Please design the spinning mass of a satellite's reaction wheel. It must store at least 9 N m s at 3800 rpm; the motor gives 0.2 N m, 0.28 N m at peak. Launch adds 7.5 g along the satellite.

Take the shaft's flange face as z = 0. The flange is 44 mm across and has three M4 threads, 6 mm deep, on a radius of 17.5 mm. A spigot of 19.97 mm stands 8 mm above it, and the shaft is thinner beyond.

The sealed, dry housing leaves a cylinder of 220 mm diameter, from 9 mm below the flange face to 28 mm above it. The rotor is balanced after assembly, from above, so give it means for that. Four are needed a year.

9 N m s at 398 rad/s asks for 0.023 kg m², so the mass belongs at the rim. The outside is 214 mm, 3 mm clear of the housing all round. A rim 24 mm wide in section and 24 mm high weighs 2.7 kg in stainless steel and gives about 0.026 kg m² with its spokes, or 10 N m s. The same rim in aluminium would store a third of that.

The rim runs at 43 m/s, and its hoop stress is only 8000 × 43² = 15 MPa.

The web is 6 mm thick, and windows leave six spokes 12 mm wide, since metal near the hub adds weight but little inertia. Rim and 20 mm bore are turned in one chucking, so they run true to each other; windows and holes are milled after.

Three 4.5 mm holes take the hub screws. The rim's top face has 24 M4 threads on a 95 mm radius for balancing screws. These must be set screws at most 6 mm long, sunk flush and held with thread locker: the housing is only 4 mm above the rim, and the head of an M4 cap screw is 4 mm high and would rub.

CAD program (FreeCAD, mm):

```python
"""Flywheel."""

import math
import FreeCAD as App
import Part
from FreeCAD import Vector

PITCH = {3: 0.5, 4: 0.7, 5: 0.8, 6: 1, 8: 1.25, 10: 1.5, 12: 1.75, 16: 2, 24: 3}  # ISO 261 coarse threads
CORE = {3: 2.5, 4: 3.3, 5: 4.2, 6: 5, 8: 6.8, 10: 8.5, 12: 10.2, 16: 14, 24: 21}
CLEAR = {3: 3.4, 4: 4.5, 5: 5.5, 6: 6.6, 8: 9, 10: 11, 12: 13.5, 16: 17.5}  # ISO 273 medium
FLYWHEEL_D = 214
FLYWHEEL_ID = 166
FLYWHEEL_H = 24
FLYWHEEL_WEB = 6
HUB_SCREWS = 17.5


def sin(angle):
    return math.sin(math.radians(angle))


def cos(angle):
    return math.cos(math.radians(angle))


def circle_of(radius, count, start=0):
    return [(radius * cos(start + 360 * k / count), radius * sin(start + 360 * k / count)) for k in range(count)]


def through(shape, d, points):
    return shape.cut([Part.makeCylinder(d / 2, FLYWHEEL_H + 2, Vector(x, y, -1)) for x, y in points])


def sunk(shape, d, depth, places):
    return shape.cut([Part.makeCylinder(d / 2, depth, Vector(x, y, z - depth)) for x, y, z in places])


def tapped(shape, size, depth, places):
    """Blind threads, drilled three pitches deeper."""
    shape = sunk(shape, size, depth, places)
    return sunk(shape, CORE[size], depth + 3 * PITCH[size], places)


def half_section(points):
    """A turned piece's section, as (radius, z)."""
    return Part.Face(Part.makePolygon([Vector(x, 0, z) for x, z in points + points[:1]]))


r, inner = FLYWHEEL_D / 2, FLYWHEEL_ID / 2
wheel = half_section([(10, 0.6), (10.6, 0), (r - 1, 0), (r, 1), (r, FLYWHEEL_H - 1), (r - 1, FLYWHEEL_H), (inner, FLYWHEEL_H), (inner, FLYWHEEL_WEB), (10, FLYWHEEL_WEB)]).revolve(Vector(0, 0, 0), Vector(0, 0, 1), 360)

# between six spokes
windows = Part.makeCylinder(inner - 3, FLYWHEEL_WEB).cut(Part.makeCylinder(30, FLYWHEEL_WEB))
for angle in (0, 60, 120):
    spoke = Part.makeBox(FLYWHEEL_D, 12, FLYWHEEL_WEB, Vector(-FLYWHEEL_D / 2, -6, 0))
    windows = windows.cut(spoke.rotated(Vector(0, 0, 0), Vector(0, 0, 1), angle))
windows = [w.makeFillet(8, [e for e in w.Edges if e.BoundBox.ZLength > FLYWHEEL_WEB / 2]) for w in windows.Solids]
wheel = wheel.cut(windows)

wheel = through(wheel, CLEAR[4], circle_of(HUB_SCREWS, 3))
wheel = tapped(wheel, 4, 6, [(x, y, FLYWHEEL_H) for x, y in circle_of((r + inner) / 2, 24)])  # for balancing screws

result = wheel
Part.show(result)
```
